Each time the dust bin of a robot vacuum slides home, two of these contacts in its ABS roof must meet fixed spring leaves and feed the fan, 0.85 A running and 1.7 A at peak. Taking the roof's top face as zero, each sits in a recess 8.2 mm across and 1 mm deep, over a coaxial bore of 3.96 mm that ends 6 mm down; a leaf 6 mm wide slides fore and aft across it, with 0.3 mm of side play, so nothing may stand above the roof. Below, a stranded lead of 1.2 mm over its insulation has to be joined to it; household dust settles on the roof, and production takes 200,000 a year.

The contact has to conduct, take solder and bear a sliding leaf, so it is brass with nickel plating. Its stepped round shape suits heading, which wastes no brass.

The head is 8 mm across, 1 mm wider than the leaf on each side, which covers the bin's play. It is 1 mm thick and lies flush in its recess. A 0.3 mm chamfer lets the leaf ride on without catching.

The 4 mm shank is plain and a 0.04 mm press in the bore. The leaf presses the head down on to its seat and rubs only sideways, so it cannot work the stud loose. At 8 mm overall it stands 2 mm out below the bore.

That end has a cup 2 mm wide and 2.5 mm deep for the stripped lead. The lead is soldered in before the stud is pressed home, because soldering it in place would soften the ABS. The lead then passes down through the bore ahead of the stud.

The part in CadQuery (millimetres):

```python
"""Contact stud. Its lead is soldered into the cup before it is pressed in, and then clipped into the fan's plug."""

import cadquery as cq

STUD, STUD_CUP = (8, 1, 4, 8), (2, 2.5)  # head and shank, solder cup: diameter, length

head_d, head_h, d, length = STUD
cup_d, cup_depth = STUD_CUP

stud = (
    cq.Workplane("XZ")
    .polyline([
        (0, 0),
        (head_d / 2 - 0.3, 0),
        (head_d / 2, -0.3),
        (head_d / 2, -head_h),
        (d / 2, -head_h),
        (d / 2, 0.4 - length),
        (d / 2 - 0.4, -length),
        (0, -length),
    ])
    .close()
    .revolve(360, (0, 0), (0, 1))
)
cup = cq.Workplane("XY", origin=(0, 0, -length)).circle(cup_d / 2).extrude(cup_depth)

result = stud.cut(cup)
```
